Two joints in a rope tackle for lifting a patient's leg use the same pin. Each chair has two tackles with two of these pins apiece, so we need 480 a year.

In the first joint a 15.6 mm tongue with an 8.2 mm hole swings in a 16 mm fork. In the second, two pulleys with 8.1 mm bores turn side by side in a 21.4 mm fork, their centres 5.2 mm either side of the middle. Both forks are aluminium, 40 mm across the outside, with cheeks reamed to 8 mm.

The load is up to 440 N across the middle while a leg is hauled up. The pin must not work its way out, has to come out for service with hand tools, and mustn't squeeze the forks shut on what turns inside.

A headed pin with a screw in its far end, set in medium-strength thread-locker, can't work its way out and leaves the forks free. A plain round head misses the demand for service with hand tools: it gives a tool nothing to hold, so the pin spins with the screw, both when this is tightened and when it is undone. The head therefore has a screwdriver slot right across, 1.6 mm wide and 1.2 mm deep, by which the pin is held while the screw is turned. The pin is turned from stainless 304 bar, 7.96 mm in diameter, which slides into the reamed cheeks.

The shank is 40.1 mm long, 0.1 more than the fork's width. The M5 screw therefore seats on the pin's end and not on the cheek, and tightening it can't pinch the fork. At the other end an 11 mm head, 1.5 mm thick, stops the pin.

In the pulley joint each cheek takes 220 N, 10.2 mm outside the nearer pulley's centre. That is 2.2 N m, or 45 MPa in the shank, and the swinging joint comes out about the same.

The thread is 10 mm long in a 12.4 mm hole, which ends outside the most heavily bent part of the pin. The tip has a small chamfer to start it through the second cheek.

The model, in OpenSCAD:

```openscad
// Bracket pin.

$fn = 96;

CARRIER_W = 40;
PIN_D = 8;
PIN_HEAD_D = 11;
PIN_HEAD = 1.5;
PIN_PROUD = 0.1;
SLOT_W = 1.6;  // a screwdriver in the head's slot holds the pin while its screw is turned
SLOT_DEPTH = 1.2;
PITCH = 0.8;  // M5
eps = 0.01;

// A blind tapped hole, up from the origin. It has its thread's size as d; thread is the thread's length.
module blind_tap(d, thread) {
    translate([0, 0, -eps]) {
        cylinder(d = d, h = thread + eps);
        cylinder(d = d - PITCH, h = thread + 3 * PITCH + eps);
    }
}

// A piece revolved about z from its (radius, height) corners.
module turned(profile) {
    rotate_extrude() polygon(profile);
}

length = CARRIER_W + PIN_PROUD;

r = PIN_D / 2 - 0.02;

difference() {
    turned([
        [0, -length],
        [r - 0.3, -length],
        [r, 0.3 - length],
        [r, 0],
        [PIN_HEAD_D / 2, 0],
        [PIN_HEAD_D / 2, PIN_HEAD - 0.5],
        [PIN_HEAD_D / 2 - 0.5, PIN_HEAD],
        [0, PIN_HEAD]
    ]);
    translate([0, 0, -length]) blind_tap(5, 10);
    translate([-(PIN_HEAD_D + 1) / 2, -SLOT_W / 2, PIN_HEAD - SLOT_DEPTH])
        cube([PIN_HEAD_D + 1, SLOT_W, SLOT_DEPTH + 1]);
}
```
